Behind our robot stands a light rig with two small arms that the operator moves. One slanting member has to carry it from the robot's back, clear of the base.

Take the centre of the lower joint as datum: the top of an upright stub of 30 × 30 mm slotted profile. The upper joint, the foot of an upright post of the same profile, is 544 mm further back and 490 mm higher. Both neighbours are already cut at half the angle between them and you. At each joint, flat cheeks lie on both sides, 30 mm apart, with 6.6 mm holes 18 and 42 mm from the joint along your member's middle line.

The rig weighs about 3 kg, and a hand may add 50 N downward. Two 4 mm leads have to run along the member, and we may want to move their clips later. Twenty a year.

The straight line between the joints is √(544² + 490²) = 732 mm long and leans 48 degrees. I use the same 30 × 30 profile as the neighbours, in 6063 with 8 mm slots. It then fits between the cheeks as it comes, and the leads' clips sit on nuts in the slots and can be moved without drilling.

Both ends are sawn at 24 degrees, half the lean, so each meets its neighbour face to face. The two cuts are parallel. Two 6.6 mm holes at each end, 18 and 42 mm from the joint, run across from cheek to cheek. They pass through the middle of the section, where bending hardly stresses it.

Rig and hand give (29 + 50) × 0.544 = 43 N m at the lower joint. The section has about 38,000 mm⁴, so the stress is 43,000 × 15 / 38,000 = 17 MPa, far below what the alloy bears. Sawing, drilling and anodising are all the work.

The part in build123d (millimetres):

```python
"""Leader strut. The lower joint's centre is the origin, and the middle line runs up z; as fitted, the strut leans 48 degrees from there toward +y, the robot's back."""

import math
from build123d import *

CLEAR = {2.5: 2.9, 3: 3.4, 4: 4.5, 5: 5.5, 6: 6.6, 8: 9}  # ISO 273, medium
FIXED_COLUMN = (128, 172, 12)
PROFILE = 30
PROFILE_CORE = 6.8
PROFILE_THREAD = 20
STRUT_LEAN = 48
POST_Y = 645
STUB_Y = FIXED_COLUMN[1] / 2 + PROFILE / 2
STRUT_L = (POST_Y - STUB_Y) / math.sin(math.radians(STRUT_LEAN))
CHEEK_HOLES = (18, 42)
X = Vector(1, 0, 0)
Y = Vector(0, 1, 0)
CUT = Mode.SUBTRACT
LOW = (Align.CENTER, Align.CENTER, Align.MIN)


def frame(origin, z, x=None):
    """A place at origin whose z and x point as given."""
    z = Vector(z)
    return Plane(origin, x_dir=x or (Y if abs(z.X) > 0.9 else X), z_dir=z).location


def rounds(d, z0, z1, at=((0, 0),), on=Location(), mode=Mode.ADD):
    """Round bosses, or holes, from z0 to z1 above the face "on"."""
    with Locations(*[on * Pos(x, y, min(z0, z1)) for x, y in at]):
        Cylinder(d / 2, abs(z1 - z0), align=LOW, mode=mode)


def holes(d, z0, z1, at=((0, 0),), on=Location()):
    rounds(d, z0, z1, at, on, CUT)


def profile_section():
    slot = [(4, 15), (4, 12.8), (8.2, 12.8), (8.2, 10.4), (3.6, 6), (-3.6, 6), (-8.2, 10.4), (-8.2, 12.8), (-4, 12.8), (-4, 15)]
    with BuildSketch() as section:
        RectangleRounded(PROFILE, PROFILE, 2)
        Circle(PROFILE_CORE / 2, mode=CUT)
        with PolarLocations(0, 4):
            Polygon(*slot, align=None, mode=CUT)
    return section.sketch


length = STRUT_L
start = STRUT_LEAN / 2
end = STRUT_LEAN / 2

with BuildPart() as bar:
    extrude(Pos(0, 0, -PROFILE) * profile_section(), amount=length + 2 * PROFILE)
    for z, mitre, inward in ((0, start, 1), (length, end, -1)):
        split(bisect_by=Plane((0, 0, z), z_dir=Vector(0, -math.tan(math.radians(mitre)), 1) * inward), keep=Keep.TOP)
        if mitre:
            holes(CLEAR[6], -PROFILE, PROFILE, [(0, z + inward * s) for s in CHEEK_HOLES], frame((0, 0, 0), X))
        else:
            holes(8, z, z + inward * PROFILE_THREAD)

result = bar.part
```
